Air drawn from the pipette enters a controller's valve unit through this part, which also shuts the lower valve chamber permanently. Measured downward from the unit's middle, an ABS barrel, its bore widening from 10.5 mm at 18 to 10.85 mm at its mouth, ends at 35.4, level with the mouth of a 4.8 mm riser 9 mm in front of the axis, and a slot 2 mm wide and 4 mm deep joins the two; flat flanges round the two mouths, 16.7 and 10.2 mm across, are there to weld to; a rubber seat in the barrel ends at 20 and needs 0.4 mm of squeeze on a 9.1 mm circle. A 6 mm spring must be held between 21.9 and 33.9, under a poppet head 7.8 mm across its corners that moves 4.7 mm, and a rubber socket, 9 mm across and 4 mm long above its 12 mm flange, has to be gripped with the flange at 45.9 while a filter spigot reaches up through it to 40.5. Suction goes to 10 kPa; the year's need is 50,000.

Two openings end in one plane, so one lid covers both and is welded round both. ABS matches the barrel for the ultrasonic weld, and lands beside the weld stop the cap at the height that gives the seat its 0.4 mm squeeze.

A long sleeve reaches up the barrel to a narrow ridge on the seat. Its 8.2 mm bore guides the poppet's head, and four ribs hold the spring at 33.9 with air passages between them. A 2 mm port in the sleeve faces the slot to the riser. A small key in the riser's mouth keeps port and weld in line.

Below the lid a cup 9 mm deep brings its mouth to 45.9. It narrows from about 8.6 to 8.4 mm, which squeezes the 9 mm socket, and its rim is widened to let the rubber in. The cup's floor at 36.9 clears the spigot's tip. The mould needs one side pin, for the port.

CAD program (OpenSCAD, mm):

```openscad
// Vent cap, drawn upside down: z runs downward from the crest of the ridge on its sleeve, 19.6 below the unit's middle, and the riser lies toward -Y.

$fn = 96;
eps = 0.01;

DRAFT = 0.01;  // bores, sleeves and ribs: mm a mm
DRAFT_ANGLE = 0.6;  // the same in degrees
PLAY = 0.1;
RUN = 0.15;  // a side, where moulded pieces slide or nest
ROOT_R = 0.4;
VALVE_WALL = 1.6;
HEAD_T = 2;
BEAD_SINK = 0.1;
SEAT_Z = 18;
SEAT_T = 2;
SEAT_SQUEEZE = 0.4;
// a narrow ridge clamps each seat, so that its rubber has room to move
CLAMP_D = 9.1;
RIDGE_H = 0.5;
RIDGE_W = 0.9;
BARREL_BORE = 10.5;
PORT_D = 2;
RISER_Y = -9;
RISER_D = 7.2;
RISER_BORE = 4.8;
CHANNEL_H = 4;
KEY_H = 1;
SPRING_D = 6;
SPRING_L = 12;
LID_T = 1.5;
LEDGE = 1.5;
SPRING_RIB_H = 1.5;
SLEEVE_BORE = 8.2;
CAP_HOLE = 4.6;
// ultrasonic welds of the caps
DIRECTOR_W = 0.7;
DIRECTOR_MELT = 0.3;
TRAP_W = 1.2;
TRAP_DEPTH = 0.25;
HEAD_Z = SEAT_Z + SEAT_T - BEAD_SINK;
CAP_Z = SEAT_Z + SEAT_T - SEAT_SQUEEZE;
SPRING_Z = HEAD_Z + HEAD_T;
BODY_FOOT = SPRING_Z + SPRING_L + SPRING_RIB_H;
BARREL_R = BARREL_BORE / 2 + VALVE_WALL;
SEAMS = [[0, BARREL_R], [RISER_Y, RISER_D / 2]];  // y and radius of the welds round barrel and riser
CUP_D = 8.4;  // on the vent cap
CUP_L = 9;
LEAD_IN = 0.8;

function unit(v) = v / norm(v);
function xy(p) = [p[0], p[1]];

// The arc that rounds corner b, on the way from a to c.
function arc(a, b, c, r, steps = 12) =
    let (u = unit(a - b), v = unit(c - b),
         half = acos(u * v) / 2,
         inward = unit(u + v), across = unit(u - v),
         centre = b + inward * r / sin(half))
    [for (i = [0 : steps])
        let (t = (90 - half) * (1 - 2 * i / steps))
        centre + r * (across * sin(t) - inward * cos(t))];

function rounded(outline) =
    let (n = len(outline))
    [for (i = [0 : n - 1])
        let (corner = outline[i])
        each len(corner) == 2
            ? [corner]
            : arc(xy(outline[(i + n - 1) % n]), xy(corner), xy(outline[(i + 1) % n]), corner[2])];

// The solid of revolution about Z of an outline of [r, z], or [r, z, radius] at a rounded corner.
module turned(outline) {
    rotate_extrude() polygon(rounded(outline));
}

// The outline of a narrow ring with its crest at z, standing up (1) or hanging down (-1), from the inside outward.
function ridge(d, z, way) =
    let (root = z - way * RIDGE_H)
    [[(d - RIDGE_W) / 2, root], [d / 2 - RIDGE_W / 6, z], [d / 2 + RIDGE_W / 6, z], [(d + RIDGE_W) / 2, root]];

module weld_flange(seams, z) {
    translate([0, 0, z])
        linear_extrude(LID_T)
            for (seam = seams)
                translate([0, seam[0]]) circle(seam[1] + LEDGE);
}

// A band round the seams, between two [width, z].
module along_seam(seams, low, high) {
    difference() {
        for (seam = seams)
            translate([0, seam[0], 0])
                turned([[0, low[1]], [seam[1] + low[0] / 2, low[1]],
                        [seam[1] + high[0] / 2, high[1]], [0, high[1]]]);
        for (seam = seams)
            translate([0, seam[0], 0])
                turned([[0, low[1] - eps], [seam[1] - low[0] / 2, low[1] - eps],
                        [seam[1] - low[0] / 2, low[1]], [seam[1] - high[0] / 2, high[1]],
                        [seam[1] - high[0] / 2, high[1] + eps], [0, high[1] + eps]]);
    }
}

// A valve cap from the ridge on its sleeve, which clamps the seat, to its weld flange and on round its outside
module cap(weld, seams, outside) {
    ceiling = BODY_FOOT - CAP_Z;
    sleeve = BARREL_BORE / 2 - PLAY;
    hole = CAP_HOLE / 2;
    bore = SLEEVE_BORE / 2;
    seat = ceiling - SPRING_RIB_H;
    spring = SPRING_D / 2 + RUN;
    trap = weld + TRAP_DEPTH;

    difference() {
        union() {
            difference() {
                weld_flange(seams, weld);
                translate([0, 0, weld - 1]) cylinder(h = LID_T + 2, r = CLAMP_D / 2);
            }
            turned(concat(
                ridge(CLAMP_D, 0, -1),
                [[sleeve, LEAD_IN], [sleeve + DRAFT * weld, weld]],
                outside,
                [[hole, ceiling + LID_T], [hole, ceiling], [bore - DRAFT * ceiling, ceiling, ROOT_R]]));
        }
        along_seam(seams, [TRAP_W, weld - eps], [TRAP_W, trap]);
    }

    // the energy director as moulded: its tip, drawn into the body, melts into the trap until the lands on both sides stop the cap
    along_seam(seams, [PLAY, weld - DIRECTOR_MELT], [DIRECTOR_W, trap + eps]);

    // four ribs seat the spring, and the air passes between them
    for (k = [0 : 3])
        rotate([0, 0, 45 + 90 * k])
            rotate([90, 0, 0])
                linear_extrude(1, center = true)
                    polygon([[hole + PLAY, ceiling + eps], [hole + PLAY, seat], [spring, seat],
                             [spring + 0.3, seat - SPRING_RIB_H], [bore + 0.3, seat - SPRING_RIB_H],
                             [bore + 0.3, ceiling + eps]]);
}

// Through the vent cap's sleeve, toward the riser.
module cap_port() {
    length = 30;
    translate([0, -(SLEEVE_BORE / 2 - 0.6), BODY_FOOT - CAP_Z - (CHANNEL_H + KEY_H) / 2])
        rotate([90, 0, 0])
            cylinder(h = length, r1 = PORT_D / 2, r2 = PORT_D / 2 + length * tan(DRAFT_ANGLE));
}

weld = BODY_FOOT - CAP_Z;
bore = CUP_D / 2;
boss = CUP_D / 2 + VALVE_WALL;
floor = weld + LID_T;
mouth = weld + LID_T + CUP_L;

difference() {
    union() {
        cap(weld, SEAMS, [
            [BARREL_R, floor], [boss, floor, ROOT_R], [boss - PLAY, mouth], [bore + 0.4, mouth],
            [bore + DRAFT * CUP_L, mouth - 0.5], [bore, floor, ROOT_R]]);

        // a key in the riser's mouth lines up seam and port
        translate([0, RISER_Y, weld - KEY_H])
            linear_extrude(KEY_H + eps)
                hull()
                    for (side = [-1, 1])
                        translate([side * (RISER_BORE - 2 * PLAY - KEY_H) / 2, 0]) circle(KEY_H / 2);
    }
    cap_port();
}
```
